- Holds a tilting camera in its bearings from above, and carries a GPS module. One per drone.
- Datum: tilt axis at the middle plane; x along the axis, y to the rear, z up; mm.
- Camera bay: x ±13.15, y -11.8 to 13.5; its walls end at z = 14.2. The camera sweeps up to z = 13.
- At +x the camera's 5 mm trunnion lies in a slot of the bay's wall, open upward.
- At -x stands the servo's fixed horn: 5 wide, x = -13.25 to -14.45, its tip at z = 8.5, in a slot that widens upward. It must not turn or shift; the servo stalls at 7 mN m. A bead of hot-melt takes up its play in the slot.
- Posts for 1.4 x 4 screws at (±21.3, 3), tops at z = 17.2.
- GPS module: 20 x 20, centred at (0, 3.5), on a 0.5 pad. Its board lies 1.8 to 2.6 above the pad. Its compass must sit square. Its socket, 8 wide, faces the rear.
- Yearly: 60,000.

The slots are open upward, so the camera drops in and one piece from above can close both bearings. It is moulded in ABS, a 1.2 mm plate that lies on the bay's walls as a roof, 1.2 mm above the camera's sweep.

On the trunnion's side a tongue reaches down and ends in a round seat with 0.1 mm of room. On the other side the slot is too wide at its top to hold the horn, so a tongue fills it and forks over the last 1.8 mm of the horn. Held about 7.6 mm from the axis, the horn pushes with 7 / 7.6 = 0.9 N at stall, which is little for a fork 1 mm thick. With 0.05 mm of room on each side at its tip and its foot, 11 mm apart, the horn could still turn 0.1 / 11 = 0.009 rad, or half a degree, each way; the bead of hot-melt takes that up. A third tongue stands 0.1 mm off the horn's outer face at its lower end, all but touches it at the horn's tip because of its draft, and stops the camera shifting to that side.

Just above the horn's tip the third tongue and the fork's would stand only about 0.03 mm apart, a slit that no mould can form. So a web joins the two from z = 8.6, the height of the fork's roof. It is 4 mm wide, because the third tongue has grown to 3.8 mm there. A web 3 mm wide that started at z = 9.1 would leave the slit open for 0.5 mm below it and 0.4 mm on each side.

The screw posts are 3 mm higher than the bay's walls, so two ears step up to them. A fence 1 mm thick and 3 mm high squares the GPS module, with a gap at the rear for its socket.

The part in FreeCAD (millimetres):

```python
"""Tilt bracket. Roof of the camera's bay and seat of the GPS module. Its two tongues close the saddles.

The origin is the drone's, not the brief's datum: here the tilt axis lies at y = -41, z = 19."""

import FreeCAD as App
import Part
from FreeCAD import Vector

WALL = 1.2
FIT = 0.1  # gap on each side of what lies in a moulded pocket
SMALL_CLEAR = 1.6
CHIN_Z = 32
TILT_Y = -41
TILT_Z = 19
HORN = (5, 1.2, 8.5)
TRUNNION_D = 5
FORK_LEAN, FORK_DEPTH = 0.11, 1.8  # the horn's saddle widens upward, for a fork of the bracket that holds the horn's tip
BAY_HALF, BAY_Y = 13.15, (-52.8, -27.5)
BRACKET_SCREW, BRACKET_SEAT_Z = (21.3, -38), 36.2
GPS_Y = -37.5
GPS_SIDE = 20
GPS_FENCE = (1, 3)


def oblong(x0, x1, y0, y1, z, inset=0.0):
    """A closed rectangular outline at height z, drawn in by inset."""
    x0, x1, y0, y1 = x0 + inset, x1 - inset, y0 + inset, y1 - inset
    return Part.makePolygon([Vector(x0, y0, z), Vector(x1, y0, z), Vector(x1, y1, z), Vector(x0, y1, z), Vector(x0, y0, z)])


def drafted(x0, x1, y0, y1, z0, z1, inset, draft):
    """A prism that narrows from z0 toward z1."""
    foot = oblong(x0, x1, y0, y1, z0, inset)
    head = oblong(x0, x1, y0, y1, z1, inset + abs(z1 - z0) * draft)
    return Part.makeLoft([foot, head], True, True)


def slab(x0, x1, y0, y1, z0, z1):
    return Part.makeBox(x1 - x0, y1 - y0, z1 - z0, Vector(x0, y0, z0))


def pair(*shapes):
    """The shapes on the right side, and their mirror images on the left."""
    return [*shapes, *(shape.mirror(Vector(0, 0, 0), Vector(1, 0, 0)) for shape in shapes)]


CHIN_FLOOR = CHIN_Z + WALL
GPS_Z = CHIN_FLOOR + WALL

half, (x, y) = BAY_HALF + WALL + 1.4, BRACKET_SCREW
corners = [(BAY_HALF, BAY_Y[0] - 0.3), (half, BAY_Y[0] + 2), (half, y - 2.4), (x - 3.2, y - 2.4), (x - 3.2, y + 2.4), (half, y + 2.4),
           (half, BAY_Y[1] + WALL)]
corners += [(-cx, cy) for cx, cy in reversed(corners)]
outline = Part.makePolygon([Vector(cx, cy, CHIN_FLOOR) for cx, cy in corners + corners[:1]])
bracket = Part.Face(outline).extrude(Vector(0, 0, WALL))

riser = slab(x - 3.2, x - 2, y - 2.4, y + 2.4, CHIN_FLOOR, BRACKET_SEAT_Z)
ear = slab(x - 3.2, x + 2.4, y - 2.4, y + 2.4, BRACKET_SEAT_Z, BRACKET_SEAT_Z + WALL)
ear = ear.makeFillet(2.3, [e for e in ear.Edges if e.BoundBox.ZLength > WALL / 2 and e.CenterOfMass.x > x])
bracket = bracket.multiFuse(pair(riser, ear)).removeSplitter()

# A fence squares the GPS module, and so its compass; the module's socket fits the gap at the back only
near, (thick, high) = GPS_SIDE / 2 + FIT, GPS_FENCE
fence = [(near, near + thick, -6, 6), (0, 6, -near - thick, -near), (5, 9, near, near + thick)]
bracket = bracket.multiFuse(pair(*(slab(x0, x1, GPS_Y + y0, GPS_Y + y1, GPS_Z, GPS_Z + high) for x0, x1, y0, y1 in fence))).removeSplitter()
for hole in pair(Part.makeCylinder(SMALL_CLEAR / 2, WALL, Vector(x, y, BRACKET_SEAT_Z))):
    bracket = bracket.cut(hole)

tip = TILT_Z + HORN[2]
fork = HORN[0] + 2 * FORK_LEAN * (HORN[0] / 2 + HORN[2] - FORK_DEPTH) - FIT
for side, wide, low in ((1, TRUNNION_D, TILT_Z + 1.6), (-1, fork, tip - FORK_DEPTH)):
    xs = sorted((side * (BAY_HALF + 0.25), side * (BAY_HALF + 1.25)))
    bracket = bracket.fuse(drafted(*xs, TILT_Y - wide / 2, TILT_Y + wide / 2, low, CHIN_FLOOR, 0, -0.0095)).removeSplitter()
bracket = bracket.cut(drafted(-BAY_HALF - 2, -BAY_HALF, TILT_Y - HORN[0] / 2, TILT_Y + HORN[0] / 2, tip + FIT, tip - FORK_DEPTH, -FIT / 2, -0.03))
bracket = bracket.cut(Part.makeCylinder((TRUNNION_D + 0.2) / 2, 3, Vector(BAY_HALF - 1, TILT_Y, TILT_Z), Vector(1, 0, 0)))

# A third tongue lies against the end of the horn
end = BAY_HALF + 0.1 + HORN[1] + FIT
bracket = bracket.fuse(drafted(-end - 0.95, -end, TILT_Y - 1.8, TILT_Y + 1.8, TILT_Z - 1.5, CHIN_FLOOR, 0, -0.0095)).removeSplitter()
# A web, wider than the third tongue, joins it to the fork's from the fork's roof up, so that no slit is left between them
bracket = bracket.fuse(drafted(-end - 0.5, -end + 0.5, TILT_Y - 2, TILT_Y + 2, tip + FIT, CHIN_FLOOR, 0, -0.0095)).removeSplitter()

result = bracket
Part.show(result)
```
